Behind an outdoor delivery robot's face, this part holds two depth cameras, three lights, the front shell and the deck's front edge, dry inside the body but shaken by the ride; 200 a year. From its front plane, the centreline and the ground, in mm: the floor's top is at 275.4, with M5 threads 16 behind the plane at x ±62 and ±140; the shell's ball studs enter 12 mm grommets at x ±95, heights 335, 440 and 615; light boards fix at x ±137.5, heights 486 and 610, and at x ±62, height 302; the deck's M4 screws are at x ±110, height 656. One 116 g camera looks ahead from M3 holes at x ±22.5, height 601, and a 75 g one looks 45° down from holes at x ±22.5, height 575, 9 behind the plane.

Cameras, lights and shell must agree in position, so all but one of them share a single flat web whose holes the laser cuts together. It is 3 mm 5052, 350 mm wide and about 390 mm high, folded on the brake and left bare, since it stays dry.

A flat sheet this tall would shake. Each side is folded back into a flange with 45 mm of flat, and a foot 320 mm wide is folded back for the four floor screws.

The second camera needs a seat at 45°. A 72 mm wide tab is folded out of the edge of the window that the camera's back reaches into, so no separate bracket adds its own error. The lights stand on pressed-in standoffs, and the deck's screws enter pressed-in M4 nuts just below the top edge. Four 20 mm holes take grommets for the leads.

The model, in CadQuery:

```python
"""Camera carrier. x runs from the centreline to the robot's left, y up from the ground, and z forward; the front plane is at z = 3.04."""

import cadquery as cq

EYE_X = 137.5
EYE_Z = 548
WINDOW_Z = 601
HEADLIGHT_Z = 302
SHEET = 3.04
FLOOR_T = 6.35
FLOOR_Z = 269
FLOOR_TOP = FLOOR_Z + FLOOR_T
CARRIER_HALF = 175
CARRIER_TOP = 666
DECK_SCREW_Z = 656
FLANGE, FLANGE_HOLE = 19, 10  # flat of a fixing flange, and where its holes lie on it
SHELL_STUDS, FACE_STUDS = ([(x, z) for z in heights for x in (-95, 95)] for heights in ((335, 440), (615,)))
STUD_HOLE = 12
CARRIER_FEET = (-140, -62, 62, 140)
CARRIER_TABS = (-110, 110)
LIGHT_HOLE = 62
DEPTH_CAMERA_PITCH = 45
DOWN_TAB_Z = 586
DOWN_TAB_HALF = 36
DOWN_TAB_HOLE = 10

DECK_SCREWS = [(x, DECK_SCREW_Z) for x in CARRIER_TABS]


def leaf(width, length, holes=(), radius=4):
    """A flange's flat: round outer corners, holes as (x, y, diameter)."""
    flat = (
        cq.Workplane("XY")
        .box(width, length, SHEET, centered=(True, False, False))
        .edges("|Z and >Y")
        .fillet(radius)
    )
    for x, y, d in holes:
        flat = flat.faces(">Z").workplane(origin=(0, 0, 0)).pushPoints([(x, y)]).hole(d)
    return flat


def folded(at, out, width, angle, flat):
    """A flange bent back from the web's edge; the inside radius is one thickness."""
    bend = (
        cq.Workplane("XZ")
        .center(0, 0)
        .rect(width, 2 * SHEET)
        .extrude(1)
        if False
        else cq.Workplane("XZ")
        .polyline([(-width / 2, 0), (width / 2, 0), (width / 2, SHEET), (-width / 2, SHEET)])
        .close()
        .revolve(angle, (0, -SHEET), (-1, -SHEET))
    )
    return (
        bend.union(flat.rotate((0, 0, -SHEET), (1, 0, -SHEET), -angle))
        .rotate((0, 0, 0), (0, 0, 1), out - 90)
        .translate((*at, 0))
    )


BEND = 2 * SHEET  # what a square bend takes of each leg
STANDOFF_HOLE, CLINCH_HOLE = 4.2, {4: 5.4, 5: 6.4}
EYE_POSTS = [(side * EYE_X, EYE_Z + way * LIGHT_HOLE) for side in (1, -1) for way in (1, -1)]
LIGHT_POSTS = EYE_POSTS + [(side * LIGHT_HOLE, HEADLIGHT_Z) for side in (1, -1)]
CAMERA_SCREWS = [(side * DEPTH_CAMERA_PITCH / 2, WINDOW_Z) for side in (1, -1)]
CABLE_HOLE = 20
CARRIER_WAYS = [(-112, EYE_Z), (112, EYE_Z), (0, HEADLIGHT_Z + 23), (74, WINDOW_Z)]

# Stands behind the face and carries the cameras, the lights, the front shell and the deck's front
foot, side_z = 2 * CARRIER_HALF - 30, (FLOOR_TOP + BEND + 5, CARRIER_TOP - 5)
start, x_side = FLOOR_TOP + BEND, CARRIER_HALF - BEND
tab_width = 36
right = [(foot / 2, start), (foot / 2, start + 5), (x_side, start + 5), (x_side, CARRIER_TOP - 5)]
crest = [
    p
    for u in sorted(CARRIER_TABS, reverse=True)
    for p in (
        (u + tab_width / 2, CARRIER_TOP - 5),
        (u + tab_width / 2, CARRIER_TOP),
        (u - tab_width / 2, CARRIER_TOP),
        (u - tab_width / 2, CARRIER_TOP - 5),
    )
]

tab = DOWN_TAB_HALF
window = (
    cq.Workplane("XY")
    .polyline([
        (-56, 508), (84, 508), (84, 576), (56, 576), (56, DOWN_TAB_Z + 2),
        (tab, DOWN_TAB_Z + 2), (tab, DOWN_TAB_Z), (-tab, DOWN_TAB_Z),
        (-tab, DOWN_TAB_Z + 2), (-56, DOWN_TAB_Z + 2),
    ])
    .close()
    .extrude(SHEET)
    .edges("|Z and (<Y or >X)")
    .fillet(6)
    .edges(cq.selectors.NearestToPointSelector((56, 576, SHEET / 2)))
    .fillet(4)
)
opening = (
    cq.Workplane("XY")
    .box(160, 130, SHEET, centered=(True, True, False))
    .edges("|Z")
    .fillet(20)
    .translate((0, 412, 0))
)

web = (
    cq.Workplane("XY")
    .polyline(right + crest + [(-u, z) for u, z in reversed(right)])
    .close()
    .extrude(SHEET)
    .cut(window)
    .cut(opening)
    .faces(">Z")
    .workplane(origin=(0, 0, 0))
    .pushPoints(SHELL_STUDS + FACE_STUDS).hole(STUD_HOLE)
    .pushPoints(CAMERA_SCREWS).hole(3.4)
    .pushPoints(LIGHT_POSTS).hole(STANDOFF_HOLE)
    .pushPoints(CARRIER_WAYS).hole(CABLE_HOLE)
    .pushPoints(DECK_SCREWS).hole(CLINCH_HOLE[4])
)

foot_flange = folded(
    (0, start), 270, foot, 90, leaf(foot, FLANGE, [(u, FLANGE_HOLE, 5.5) for u in CARRIER_FEET])
)
down_tab = folded(
    (0, DOWN_TAB_Z), 270, 2 * tab, 45,
    leaf(2 * tab, 2 * DOWN_TAB_HOLE, [(x, DOWN_TAB_HOLE, 3.4) for x, z in CAMERA_SCREWS]),
)
height = side_z[1] - side_z[0]
left_side = folded((x_side, sum(side_z) / 2), 0, height, 90, leaf(height, 45))
right_side = folded((-x_side, sum(side_z) / 2), 180, height, 90, leaf(height, 45))

result = web.union(foot_flange).union(down_tab).union(left_side).union(right_side)
```
